- Skirts the underside of a fixed work table, so that nothing catches on the vacuum fitting and hose end below it.
- The table's bottom plate is 380 by 400 mm. Datum: its underside, at the middle.
- Four legs, 30 mm thick, at (±165, ±160). Each has a 20 mm spigot that goes up into the plate, and a shim ring of 28 mm outside diameter on its shoulder. Between shim and plate 2 mm are left for this part. An M8 screw from above draws the plate down onto each leg.
- The fitting sits at the middle and hangs 17 mm down; its 8 mm hose goes straight on to the deck, 110 mm below the datum.
- Up to 450 N presses down on the table and passes through the four legs.
- Nothing may stand out beyond the table's edge.
- Clean, dry room; visible to the operator. Ten a year.

The legs already clamp whatever lies in the 2 mm gap, so the apron needs no screws of its own. It is a shallow tray of 2 mm 5052 sheet, open downward, with its flat held between plate and shims at four points. Four 20.5 mm holes slip over the spigots.

The working load through it is harmless: 450 N over four rings of about 286 mm² each is 0.4 MPa. The screws press harder, but even 20 kN from one is 70 MPa on its ring, under half of the 160 MPa at which 5052-H32 yields.

The sides hang 37 mm down, 20 mm past the end of the fitting. That hides it and leaves open room above the deck for the hose. A 40 mm hole in the middle lets the fitting through.

Laser cutting and four bends make it. 5052 takes the 2 mm inside radius without cracking. The sides end 4.5 mm short of the corners, so they fold freely and need no weld. The outline equals the table's, and it is anodised.

CAD program (CadQuery, mm):

```python
"""Apron, drawn upside down: z = 0 is the face that lies against the table's plate, and the sides, which hang down in use, point to +z."""

import math
import cadquery as cq

SHEET, BEND_R = 2, 2
TABLE = (380, 400)
HOSE_WAY = 40
LEGS = (165, 160)
LEG_SPIGOT = 20
APRON_H = 37


def folded(size, leg, t=SHEET, r=BEND_R):
    """A sheet on z = 0 with legs bent up on all four sides; leg gives their outside height."""
    bend = r + t
    flat = [s - 2 * bend for s in size]
    body = cq.Workplane("XY").box(*flat, t, centered=(True, True, False))
    for k, angles in ((0, (0, 180)), (1, (90, 270))):
        width = flat[1 - k] - 2 * 0.5  # corner relief
        edge, out = flat[k] / 2, size[k] / 2
        c = math.sqrt(0.5)
        side = (
            cq.Workplane("XZ")
            .moveTo(edge, t)
            .lineTo(edge, 0)
            .threePointArc((edge + bend * c, bend - bend * c), (out, bend))
            .lineTo(out, leg)
            .lineTo(out - t, leg)
            .lineTo(out - t, bend)
            .threePointArc((edge + r * c, bend - r * c), (edge, t))
            .close()
            .extrude(width / 2, both=True)
        )
        for angle in angles:
            body = body.union(side.rotate((0, 0, 0), (0, 0, 1), angle))
    return body


def make_apron():
    return (
        folded(TABLE, APRON_H)
        .faces("<Z")
        .workplane(origin=(0, 0, 0))
        .hole(HOSE_WAY)
        .faces("<Z")
        .workplane(origin=(0, 0, 0))
        .rect(2 * LEGS[0], 2 * LEGS[1], forConstruction=True)
        .vertices()
        .hole(LEG_SPIGOT + 0.5)
    )


result = make_apron()
```
